- Sets the sideways place of a terminal reel on its spindle. One collar stands on each side, and both can be moved along the spindle.
- Datum: the spindle's axis; the spindle is 16 mm across and doesn't turn.
- The reel turns freely. It is 430 mm across, 27 mm wide and weighs 2.5 kg, with a loose 16.5 mm bore.
- On one side an 80 mm felt washer lies between reel and collar as a brake, and must be pressed evenly over its whole face.
- Room along the spindle: 43 mm from the felt to a post on one side, 28 mm of free spindle on the other.
- The outer collar comes off without tools at each reel change.
- Indoors; 240 a year.

The collar needs a broad face for the felt and a firm hold on a plain spindle. Both are round about one axis, so it is turned from 6061 aluminium, with face and bore square to each other.

The flange is 90 mm across and 4 mm thick. It covers the 80 mm felt with 5 mm to spare all round, and also steadies the reel, whose bore is loose. The bore is reamed to 16.03 mm, so the collar slides by hand without tilting.

A 32 mm hub leaves 8 mm of wall for an M5 thread, ten turns, which suits aluminium that is tightened often. A set screw fits on the side that stays, a thumb screw on the side that comes off. The whole collar is 18 mm long and leaves 10 mm of the free spindle end showing.

The model, in CadQuery:

```python
"""Reel collar."""

import cadquery as cq

SLIP_FIT = 0.03
REEL_SPINDLE = (16, 165)
REEL_COLLAR = (90, 4, 32, 18)

d, thick, hub, long = REEL_COLLAR
collar = (
    cq.Workplane("XY")
    .circle(d / 2)
    .extrude(thick)
    .union(cq.Workplane("XY").circle(hub / 2).extrude(long))
    .cut(cq.Workplane("XY").circle((REEL_SPINDLE[0] + SLIP_FIT) / 2).extrude(long))
    .cut(cq.Workplane("YZ", origin=(0, 0, (thick + long) / 2)).circle(5 / 2).extrude(hub))
)

result = collar
```
